Robot arm joints need plates that stand on a servo's lugs and hold a cross shaft beyond its end. The same plate must serve on the front and rear of the servo.

Take the shaft axis as x = y = 0; the servo's axis is at y = -51.2. The servo is 40.2 mm wide. Its lugs have M2.5 fixings at x = ±17.3, y = -47.2 and -69.2. Between them a panel 27 mm wide stands 3.5 mm proud and ends at y = -38.2; a 28 mm horn turns in it. The plate must hold the servo in line by this panel. Other plates start at y = -87.6.

The shaft is 6.03 mm at its collar end and 5.99 mm at the other. The collar, 8.8 x 1 mm, must lie at least 1 mm below the plate's outer face.

A stalled drive pushes the shaft sideways with 1.3 kN. We need 300 a year.

The part is flat, so I laser-cut 6.35 mm 6061 and mill only the places that fit something. The notch is milled to 27.04 mm, since it locates the servo's panel within 0.04 mm. It opens to a 28.8 mm circle round the horn. The four 2.7 mm lug holes are drilled in a jig.

The plate is as wide as the servo, 40.2 mm, and 81.5 mm long. It stops at y = -72.5, well short of the next plates.

A plain 6 mm hole suits both shaft ends: a press fit at the collar and a sliding fit at the other end. A counterbore 11 mm wide and 2.1 mm deep sinks the collar.

The legs are the weak place. At the upper holes the moment is 1.3 kN x 47.2 mm = 61 N m, or 1.8 kN along each leg if the panel gives no help. The net section of 22.7 mm² then sees 80 MPa from that pull. The push also bends each leg: 0.65 kN x 9 mm = 5.9 N m at the end of the notch, where the leg is 6.58 mm wide. That is 128 MPa, or 170 MPa with the pull's 42 MPa there, against a yield of 276.

The model, in build123d:

```python
"""Side plate."""

from functools import cache
from build123d import *

PLATE_T = 6.35
CLEAR = {2.5: 2.7, 3: 3.4, 4: 4.5}
LEAD_IN = 0.3
SERVO_TOP = 13
PANEL_W = 27
LUG_X = 17.3
LUG_Y = (4, -18, -40)
UPPER_LUGS, MIDDLE_LUGS, LOWER_LUGS = ([(s * LUG_X, y) for s in (-1, 1)] for y in LUG_Y)
RELIEF_W = 28.8  # circle that clears the servo's horn
REGISTER_W, REGISTER_R = PANEL_W + 0.04, 2.5  # a milled notch that sits on the panel: it fixes the gears' centres, and takes the tooth force off the screws
MODULE = 0.8
PINION_TEETH = 16
RATIO = {"base": 4, "shoulder": 7, "elbow": 7, "forearm roll": 3, "wrist pitch": 4, "tool roll": 1}
TEETH = {axis: PINION_TEETH * ratio for axis, ratio in RATIO.items()}
CENTRES = {axis: MODULE * (PINION_TEETH + teeth) / 2 for axis, teeth in TEETH.items()}
LINK_W, LEG_PAST, PLATE_HEAD, PLATE_CORNER_R = 40.2, 3.3, 9, 11
POST_W, ANCHOR_AT, POST_ROOT_R = 14, 52.5, 6
SHAFT_D = 6
COLLAR_BORE = 11
COLLAR_SINK = 2.1
POST_GROOVE_Y, POST_GROOVE_DEPTH = (37, 47), 3.7  # only for a variant with a post, which carries a spring; this plate has neither
UP = (Align.CENTER, Align.CENTER, Align.MIN)


def shifted(points, dy):
    return [(x, y + dy) for x, y in points]


def patch(xs, ys, radius=0, mode=Mode.ADD):
    """A rectangle between two x and two y, in the open sketch."""
    size = abs(xs[1] - xs[0]), abs(ys[1] - ys[0])
    with Locations((sum(xs) / 2, sum(ys) / 2)):
        return RectangleRounded(*size, radius, mode=mode) if radius else Rectangle(*size, mode=mode)


def across(width):
    return -width / 2, width / 2


def corners(sketch, *points):
    return [sketch.vertices().sort_by_distance((x, y, 0))[0] for x, y in points]


def both_sides(x, y):
    return (-x, y), (x, y)


def bores(points, d, z0, z1):
    """Flat-bottomed holes along Z, in the open part."""
    with Locations(*[(x, y, z0) for x, y in points]):
        Cylinder(d / 2, z1 - z0, align=UP, mode=Mode.SUBTRACT)


def lead_in(d, z, opens=1, at=(0, 0)):
    """The chamfer at the mouth of a fitting bore that opens up (1) or down (-1), in the open part."""
    with Locations(Pos(*at, z) * Rot(0 if opens < 0 else 180, 0, 0)):
        Cone(d / 2 + LEAD_IN, d / 2, LEAD_IN, align=UP, mode=Mode.SUBTRACT)


def panel_register(ys, stock=0):
    """What sits closely on the servo's raised panel between two y, counted from the servo's axis."""
    with BuildSketch() as register:
        patch(across(REGISTER_W - 2 * stock), (ys[0] + stock, ys[1] - stock), REGISTER_R)
    return register.sketch


LEG_END = LUG_Y[1] - LEG_PAST  # from the servo's axis
SHAFT_SEAT = PLATE_T - COLLAR_SINK


def side_plate_notch(axis, stock=0):
    """The register between the legs, with room for the horn."""
    with BuildSketch() as notch:
        add(panel_register((LEG_END - 2 * REGISTER_R, SERVO_TOP), stock))
        Circle(RELIEF_W / 2 - stock)
    return Pos(0, -CENTRES[axis]) * notch.sketch


def side_plate_outline(axis, post=False, stock=0):
    half, notch = LINK_W / 2, side_plate_notch(axis, stock)
    with BuildSketch() as outline:
        patch(across(LINK_W), (LEG_END - CENTRES[axis], PLATE_HEAD))
        add(notch, mode=Mode.SUBTRACT)
        if post:
            patch(across(POST_W), (0, ANCHOR_AT))
            with Locations((0, ANCHOR_AT)):
                Circle(POST_W / 2)
            fillet(corners(outline, *both_sides(POST_W / 2, PLATE_HEAD), *both_sides(half, PLATE_HEAD)), POST_ROOT_R)
        else:
            fillet(corners(outline, *both_sides(half, PLATE_HEAD)), PLATE_CORNER_R)
    return outline.sketch


def side_plate_holes(axis):
    return shifted(UPPER_LUGS + MIDDLE_LUGS, -CENTRES[axis])


def side_plate(axis, post=False):
    with BuildPart() as plate:
        extrude(side_plate_outline(axis, post), PLATE_T)
        bores([(0, 0)], SHAFT_D, 0, PLATE_T)
        bores([(0, 0)], COLLAR_BORE, SHAFT_SEAT, PLATE_T)
        lead_in(SHAFT_D, SHAFT_SEAT)
        bores(side_plate_holes(axis), CLEAR[2.5], 0, PLATE_T)
        if post:
            bores([(0, ANCHOR_AT)], 4, 0, PLATE_T)
            with BuildSketch():
                patch(across(LINK_W), POST_GROOVE_Y)
            extrude(amount=POST_GROOVE_DEPTH, mode=Mode.SUBTRACT)
    return plate.part


@cache
def make_side_plate():
    return side_plate("elbow")


result = make_side_plate()
```
